At up to 3,000 rpm and 1.9 N m, this shaft links motor, gear and brake in a robot joint, while a 15 mm hollow shaft passes through it almost at rest. From the wave generator's rear face, z = 0, these sit on it: the wave generator (22 mm bore with a 0.6 mm flat, 10 mm long, toward −z) and its M22 × 0.75 nut, whose own lip seal runs on the hollow shaft and keeps grease out of the bore; a 25 mm lip seal at 0.5 to 4.5; 25 mm ball bearings at 5 to 12 and 32.5 to 39.5; a magnet ring (40 mm bore) at 13.5 to 31.5; a sliding brake disc (24 mm bore, same flat) from 42.5; and an encoder ring threaded M24 × 0.5 that seats at 60.5. A 15 × 21 × 4 mm bearing inside that end must centre the hollow shaft. Grease lies on the gear side; 2,000 a year.

Strength hardly matters at 1.9 N m; the hollow shaft inside and the bearings outside set the sizes. A 17.5 mm bore leaves 1.25 mm around the hollow shaft.

The shaft is turned from C45, hardened where the seal runs, and ground. Seal and front bearing share one 25.01 mm journal, so one grinding pass serves both. Its end face is the shoulder against which the nut clamps the wave generator. A second shoulder stops the front bearing, and a 40 mm drum with a rim locates the magnets.

Milled flats 0.6 mm deep drive the wave generator and the brake disc without loose keys. The rear journal ends 0.6 mm short of the disc, which can therefore slide free of both brake faces.

The rear end is bored 21.02 mm for the inner bearing, bonded in. Under the flat this leaves only 0.9 mm of wall, the shaft's thinnest place.

CAD program (FreeCAD, mm):

```python
"""Shoulder rotor shaft. The wave generator's rear face, the brief's z = 0, lies at z = -34.5 here; +z points the same way."""

import math

import FreeCAD as App
import Part
from FreeCAD import Vector

PLAY = 0.04
GRIP, BOND, LEAD_IN = 0.01, 0.02, 0.4  # interference of journals; play of bearings and dowels in retaining compound; chamfer of seats
FLAT = 0.6  # depth of the driving flats on a rotor shaft
DISC_FLOAT = 0.6
WAVE_WASHER_HEIGHT = 1
NUT_THREAD = 4


class Bearing:
    def __init__(self, bore, d, width):
        self.bore, self.d, self.width = bore, d, width


B6702 = Bearing(15, 21, 4)
B6805 = Bearing(25, 37, 7)


class JointSize:
    """One size of joint. Its z is the joint's axis, from the output (-z) to the cap; the side port lies along +x."""

    def __init__(self, edge, ring, sink, flange_web, guide, inner_ring_width, cup_length, ring_gear_width,
                 front, rear, seal_width, seat, rear_seat, shaft_bore, stack, drum, plate_floor, brake_length):
        self.guide, self.front, self.rear = guide, front, rear
        self.seat, self.rear_seat, self.shaft_bore, self.drum = seat, rear_seat, shaft_bore, drum
        # stations along the axis, from the output to the cap
        self.z_seam = -edge - ring
        self.z_flange = self.z_seam - sink
        self.z_output = self.z_flange + flange_web
        self.z_cup = self.z_output + inner_ring_width
        self.z_web = self.z_cup + cup_length
        self.z_front_bearing = self.z_web + seal_width + 0.5
        self.z_stack = self.z_front_bearing + front.width + 1.5
        self.z_rear_bearing = self.z_stack + stack + 1
        self.z_brake = self.z_rear_bearing + rear.width + WAVE_WASHER_HEIGHT + plate_floor
        self.z_journal_end = self.z_brake - DISC_FLOAT
        self.z_shaft_end = self.z_brake + brake_length
        self.z_cam = self.z_web - ring_gear_width - 0.5
        self.z_inner_seal = self.z_cam - NUT_THREAD
        self.z_nose = self.z_inner_seal + 0.3


SHOULDER = JointSize(
    edge=69, ring=13, sink=4,
    flange_web=6, guide=B6702,
    inner_ring_width=14,
    cup_length=32,
    ring_gear_width=10,
    front=B6805, rear=B6805, seal_width=4, seat=22, rear_seat=24, shaft_bore=17.5,
    stack=18, drum=40,
    plate_floor=2, brake_length=18)


def section(points):
    """Half section of a round piece, from (radius, z) corners."""
    corners = [Vector(r, 0, z) for r, z in points]
    return Part.Face(Part.makePolygon(corners + corners[:1]))


def chamfered(corners):
    """The corners of a closed outline; one given as (r, z, size) is broken by that size."""
    points = []
    for before, corner, after in zip(corners[-1:] + corners[:-1], corners, corners[1:] + corners[:1]):
        if len(corner) == 2:
            points.append(corner)
            continue
        for other in (before, after):
            share = corner[2] / math.dist(corner[:2], other[:2])
            points.append((corner[0] + share * (other[0] - corner[0]), corner[1] + share * (other[1] - corner[1])))
    return points


def journal_radii(j):
    return [(b.bore + GRIP) / 2 for b in (j.front, j.rear)]


def guide_bearing_floor(j):
    return j.z_shaft_end - j.guide.width - 0.3


def rotor_shaft_section(j):
    """The ball bearing in its rear end centres the hollow shaft under the output encoder's ring."""
    seat, rear_seat, drum, bore, well = j.seat / 2 - 0.01, j.rear_seat / 2 - 0.01, j.drum / 2 - PLAY / 2, j.shaft_bore / 2, (j.guide.d + BOND) / 2
    (front_r, rear_r), front, rear, floor = journal_radii(j), j.z_front_bearing + j.front.width, j.z_rear_bearing, guide_bearing_floor(j)
    return chamfered([(bore, j.z_nose), (seat, j.z_nose, 0.5), (seat, j.z_web - 0.5), (front_r, j.z_web - 0.5, 0.2), (front_r, front), (front_r + 1.2, front),
                      (front_r + 1.2, front + 0.5), (drum + 1.5, front + 0.5), (drum + 1.5, j.z_stack), (drum, j.z_stack), (drum, rear - 1, LEAD_IN),
                      (rear_r + 1, rear - 1), (rear_r + 1, rear), (rear_r, rear), (rear_r, j.z_journal_end, 0.2), (rear_seat, j.z_journal_end),
                      (rear_seat, j.z_shaft_end, 0.3), (well, j.z_shaft_end, 0.3), (well, floor), (well - 0.8, floor), (well - 0.8, floor - 0.5), (bore, floor - 0.5)])


def rotor_flats(j):
    """Seat, from and to, for the wave generator and for the brake disc."""
    return [(j.seat, j.z_nose, j.z_web - 0.5), (j.rear_seat, j.z_journal_end, j.z_shaft_end)]


j = SHOULDER

shaft = section(rotor_shaft_section(j)).revolve(Vector(0, 0, 0), Vector(0, 0, 1), 360)
for seat, start, end in rotor_flats(j):
    shaft = shaft.cut(Part.makeBox(2, seat, end - start, Vector(seat / 2 - FLAT, -seat / 2, start)))

result = shaft.removeSplitter()
Part.show(result)
```
